Please design the housing for a lathe's speed control. It closes over a flat steel plate, 100 x 164, that carries the electronics. Datum: plate centre, x across, y up, z outward from its face.

The plate has M4 threads at x ±36, y ±75. On it are a circuit board, 62 x 104, centred at (7, 12), and a mains filter, 24 across and 46 tall with its tabs, at (-16, -53.5). The housing itself carries, on the side facing the user (+x), a snap-in switch (cut-out 22 x 30, 40 deep), a speed control and an overload button, both with M10 bushes. Three M12 cable glands go on the opposite side.

The board's power parts need air, but IP20 is enough. The material must be self-extinguishing. Bench at y -87. 3,000 a year.

The housing is a five-sided shell with many openings, which suits injection moulding at 3,000 a year. ABS of grade V0 meets the fire requirement.

It is 100 x 140 mm at the rim and 66 mm deep, so the 40 mm switch body sits in front of the board's parts. The lower end is 10 mm shallower and still clears the filter by 7.5 mm. Walls are an even 2.5 mm, with 1.5° of draft.

Lugs 3 mm thick, above and below, take the four M4 screws in 4.5 mm holes, so no screw enters the live space. The user's side has the switch cut-out and two 10.5 mm holes; the other has three of 12.5 mm. A slide on each side of the mould forms them.

Eleven slots, 60 x 3 mm, in the outer face cool the board. They also let in fine dust, so the box has to be opened and cleaned now and then.

CAD program (FreeCAD, mm):

```python
"""Control box."""

import math

import FreeCAD as App
import Part
from FreeCAD import Vector

box_w, box_h, box_d, box_step, box_wall, box_draft = 100, 140, 66, (26, 10), 2.5, 1.5
box_screws = [(x, y) for x in (-36, 36) for y in (-75, 75)]
glands = [(37, 22), (37, 44), (7, 24)]
pot_at, switch_at, breaker_at = (42, 44), (0, 44), (-46, 36)
switch_cut = (22, 30)
vent_ys, vent = range(-28, 57, 8), (60, 3)


def pad(w, h, r, z=0):
    """A level outline with round corners."""
    x, y = w / 2 - r, h / 2 - r
    corners = [(x, y, 0), (-x, y, 90), (-x, -y, 180), (x, -y, 270)]
    arcs = [
        Part.makeCircle(r, Vector(cx, cy, z), Vector(0, 0, 1), angle, angle + 90)
        for cx, cy, angle in corners
    ]
    edges = []
    for arc, following in zip(arcs, arcs[1:] + arcs[:1]):
        edges += [arc, Part.makeLine(arc.Vertexes[-1].Point, following.Vertexes[0].Point)]
    return Part.Wire(edges)


def tapered_pad(w, h, r, length, taper):
    """A pad from z = 0 to length that narrows by the taper angle on every side."""
    t = abs(length) * math.tan(math.radians(taper))
    return Part.makeLoft([pad(w, h, r), pad(w - 2 * t, h - 2 * t, r - t, length)], True, True)


def box_body(inset):
    w, h, d = box_w / 2 - inset, box_h / 2 - inset, box_d - inset
    step = box_step[0] - h
    profile = [(-box_h, d - box_step[1]), (step, d - box_step[1]), (step + 0.5, d), (-box_h, d)]
    outline = Part.makePolygon([Vector(-box_w, y, z) for y, z in profile + profile[:1]])
    step_cut = Part.Face(outline).extrude(Vector(2 * box_w, 0, 0))
    body = tapered_pad(2 * w, 2 * h, 8 - inset, d, box_draft).cut(step_cut)
    top = max(body.Faces, key=lambda f: f.CenterOfMass.z)
    # all round the top but for the edge at the step
    edges = sorted(top.Edges, key=lambda e: e.CenterOfMass.y)[1:]
    return body.makeFillet(6 - inset, edges)


def box_openings(side, length):
    """What the slide on that side forms, from 7 inside the rim's outer edge outward."""
    x = side * (box_w / 2 - 7)
    if side < 0:
        return [Part.makeCylinder(6.25, length, Vector(x, y, z), Vector(-1, 0, 0)) for y, z in glands]
    openings = [
        Part.makeCylinder(5.25, length, Vector(x, y, z), Vector(1, 0, 0))
        for y, z in (pot_at, breaker_at)
    ]
    corner = Vector(x, switch_at[0] - switch_cut[1] / 2, switch_at[1] - switch_cut[0] / 2)
    openings.append(Part.makeBox(length, switch_cut[1], switch_cut[0], corner))
    return openings


lugs = [tapered_pad(14, 18, 4, 3, 2).translated(Vector(x, y * 0.96, 0)) for x, y in box_screws]
screw_holes = [Part.makeCylinder(4.5 / 2, 3, Vector(x, y, 0)) for x, y in box_screws]
vents = [tapered_pad(*vent, 1, -box_wall, 5).translated(Vector(0, y, box_d)) for y in vent_ys]

box = box_body(0).multiFuse(lugs).removeSplitter().cut(box_body(box_wall))
box = box.cut(screw_holes).cut(vents)
for side in (-1, 1):
    box = box.cut(box_openings(side, 10))

result = box.removeSplitter()
Part.show(result)
```
